In a heater's thermostat, blades and ceramic washers are stacked under a steel base plate. This part clamps them for good and lets the whole thermostat be unscrewed from a shelf above. Heights are in mm from the base plate's top face, on the stack's axis.

- Base plate: 7.2 mm square opening, corners clipped by 1.3 mm.
- Shelf: its underside rests on this part at 1.2 above.
- Ceramic tube through the layers: 5 mm bore.
- Disc spring under the stack: 10 mm outside, 5.2 mm bore. Its lower face must be held at 12.1 below, where it pushes with 330 N.
- M3 screw from above, reaching 7.5 mm below the shelf's underside.
- The part carries earth current from spring to screw.
- All layers are threaded on from below before it is closed. The ceramics must not be struck.
- Yearly need: 3,000.

The stack has to be closed without a blow, and a screw must then enter from the other end. A hollow rivet does both: its tail is rolled over the disc spring, and its bore is tapped M3. It is turned from C260 brass, which is ductile enough to roll and conducts the earth current.

The head is 9.6 mm across because the plate's clipped opening measures 8.5 mm at its widest. It is 1.2 mm high to meet the shelf. The 4.8 mm stem leaves 0.1 mm all round in the ceramic tube.

The rolled tail is 7.4 mm across and overlaps the spring's bore by 1.1 mm all round. Near it the bore is a plain 3.2 mm, which keeps the thread out of the metal being rolled. That is also the weakest section: 330 / (0.785 x (4.8² - 3.2²)) = 33 MPa, low for brass.

The part in OpenSCAD (millimetres):

```openscad
// Stack rivet. Hollow rivet, tapped M3 for the mounting screw: its head seats on the shelf, its tail is rolled over the disc spring.
// Drawn closed and upside down: z = 0 is the base plate's top face, and +z runs down through the stack.

$fn = 96;

HEIGHT = 92;
SHEET = 1;
WASHER_H = 2.4;
STEM_D = 4.8;
STEM_BORE = 3.2;
HEAD_D = 9.6;
HEAD_H = 1.2;
ROLL_D = 7.4;
ROLL_H = 1;
DISC_H = 0.56;
SCREW_D = 3;
BASE_T = 1.2;
UPPER_T = 0.15;
LOWER_T = 0.2;
BIMETAL_T = 0.4;
TAB_T = 0.8;
BASE_Z = HEIGHT - SHEET - HEAD_H - BASE_T;
UPPER_Z = BASE_Z - WASHER_H - UPPER_T;
LOWER_Z = UPPER_Z - TAB_T - WASHER_H - LOWER_T;
BIMETAL_Z = LOWER_Z - TAB_T - WASHER_H - BIMETAL_T;
EARTH_Z = BIMETAL_Z - TAB_T;
GRIP = BASE_Z + BASE_T - EARTH_Z + DISC_H;
eps = 0.01;

module rivet() {
    difference() {
        union() {
            // head
            translate([0, 0, -HEAD_H])
                cylinder(d = HEAD_D, h = HEAD_H);
            // stem, running through head and roll
            translate([0, 0, -HEAD_H])
                cylinder(d = STEM_D, h = HEAD_H + GRIP + ROLL_H);
            // rolled tail
            translate([0, 0, GRIP])
                cylinder(d = ROLL_D, h = ROLL_H);
        }
        // screw hole
        translate([0, 0, -HEAD_H - eps])
            cylinder(d = SCREW_D, h = HEAD_H + GRIP + ROLL_H + 2 * eps);
        // wider bore at the tail
        translate([0, 0, GRIP - BASE_T])
            cylinder(d = STEM_BORE, h = ROLL_H + BASE_T + eps);
    }
}

rivet();
```
